Stretch film 500 mm wide runs round two driven rollers between a floor and a roof 553 mm apart, and this is the body of each roller, 600 a year. A rubber sleeve with a 66.1 mm bore is glued on its outside, and a 25 mm steel shaft through its middle drives it by end discs that will be cut to fit its bore and welded in. The film doubles back round the roller and pulls with about 170 N on each run, and the drive gives 6.5 N m.

The roller has to stay straight under two film runs, 340 N together, and let discs be welded into it. Steel tube does both, so it is S235, 66 mm outside to suit the sleeve, with a 2 mm wall.

Strength is no issue. Spread along the tube, 340 N bends it with about 22 N m, which gives 3.5 MPa and a sag of less than 0.02 mm. A sagging roller would draw the film toward its middle and crease it. The wall is there for the welding, and keeps the tube at 1.6 kg.

The length is 512 mm: the film's 500 mm and 12 mm for wandering. That leaves 41 mm in all between floor and roof.

The tube is sawn square and not machined, because the glued sleeve covers its surface.

The part in CadQuery (millimetres):

```python
"""Roller tube."""

import cadquery as cq

ROLLER_TUBE = (66, 2)
ROLLER_L = 512


def make_roller_tube():
    d, wall = ROLLER_TUBE
    return cq.Workplane("XY").circle(d / 2).circle(d / 2 - wall).extrude(ROLLER_L)


result = make_roller_tube()
```
